A small grill is lifted by two side handles, and this part joins each handle's grip to the grill: 20,000 a year. The datum is the grill's upright axis, with 0° through the middle of the handle. The part bolts to the outside of a steel ring of 81.5 mm radius and 18 mm height by M5 screws at +28° and −28°, level with the ring's middle. Legs 18 mm wide are bolted to the same ring at ±45° and must stay clear. The grip is a 49 mm long block with a groove 12.6 mm wide; the groove's floor seats 108 mm from the axis, on two M3 screws 24 mm apart. Each handle lifts up to 48 N, outdoors, and a gloved hand must fit behind the grip.

The load is upward, so the strap stands on edge, where it is stiffest. One U-shaped strap of S235, 12 × 2.28 mm, does the job; it is pierced, bent and powder coated.

The 12 mm width enters the grip's groove with 0.3 mm each side. The U is 54 mm wide outside, so the 49 mm grip stays within it. A gloved finger is about 25 mm thick. With the grip's seat at the brief's 108 mm, the strap is only about 24 mm clear of the ring, and the ends of the grip's screws take nearly 5 mm of that: a gloved hand does not fit. The seat therefore lies at 120 mm. That puts the strap about 36 mm clear of the ring and leaves over 31 mm behind the screws for the two fingers that so short a grip takes. The grip itself stays the same, but sits 12 mm further out than the brief has it; the lead engineer is asked to confirm the 120 mm. The feet turn outward to lie tangent to the ring at the screws and end 10 mm beyond them, more than 5 mm short of the legs.

Each arm takes 24 N about 49 mm from its screw, or 1180 N·mm. With the 5.5 mm hole taken out, the section has 49 mm³, so bending gives 24 MPa. The load also twists the foot, with a lever of 34.5 mm: 24 × 34.5 / 18 = 46 MPa of shear. Both are far below the yield of 235 MPa.

The model, in CadQuery:

```python
"""Side bracket."""

from math import cos, radians, sin
import cadquery as cq

CORNER = 3
RING_R = 81.5
BRACKET_W, BRACKET_T, BRACKET_BEND = 12, 2.28, 2
BRACKET_REACH, BRACKET_SPAN, BRACKET_TOE = 120, 54, 10  # the reach lets a gloved finger in behind the grip's screws
SIDE_SCREW_ANGLE = 28
GRIP_PITCH = 24
M3_HOLE = 3.4
M5_HOLE = 5.5


def polar(r, angle):
    return cq.Vector(r * cos(radians(angle)), r * sin(radians(angle)), 0)


def bracket_line(seat_r, stud_angle, reach, arm):
    """One side of a handle's strap, which reaches out along x from two feet that touch the ring at their screws."""
    stud, along = polar(seat_r, stud_angle), polar(1, stud_angle + 90)
    half = [cq.Vector(reach, arm, 0), stud + along * ((arm - stud.y) / along.y), stud + along * BRACKET_TOE]
    return [(p.x, -p.y) for p in half[::-1]] + [(p.x, p.y) for p in half]


seat_r = RING_R
stud_angle = SIDE_SCREW_ANGLE
hole = M5_HOLE

outside = bracket_line(seat_r + BRACKET_T, stud_angle, BRACKET_REACH, BRACKET_SPAN / 2)
inside = bracket_line(seat_r, stud_angle, BRACKET_REACH - BRACKET_T, BRACKET_SPAN / 2 - BRACKET_T)

strap = (
    cq.Workplane("XY")
    .workplane(offset=-BRACKET_W / 2)
    .polyline(outside + inside[::-1])
    .close()
    .extrude(BRACKET_W)
)

# Bends: the hollow side of each first, then the full side
strap = strap.edges("|Z").edges(">>X[3] or >>X[4]").fillet(BRACKET_BEND)
strap = strap.edges("|Z").edges(">>X[2] or >>X[-1]").fillet(BRACKET_BEND + BRACKET_T)

# The edges that run through the strap at its two ends
strap = (
    strap.edges()
    .filter(lambda e: e.geomType() == "LINE" and abs(e.Length() - BRACKET_T) < 1e-4)
    .fillet(CORNER)
)

# Screw holes in the feet
for side in (-1, 1):
    angle = side * stud_angle
    seat = cq.Plane(origin=polar(seat_r, angle), xDir=polar(1, angle + 90), normal=polar(1, angle))
    strap = strap.cut(cq.Workplane(seat).circle(hole / 2).extrude(2 * BRACKET_T, both=True))

# Screw holes for the grip
grip_holes = (
    cq.Workplane("YZ", origin=(BRACKET_REACH, 0, 0))
    .rarray(GRIP_PITCH, 1, 2, 1)
    .circle(M3_HOLE / 2)
    .extrude(2 * BRACKET_T, both=True)
)

result = strap.cut(grip_holes)
```
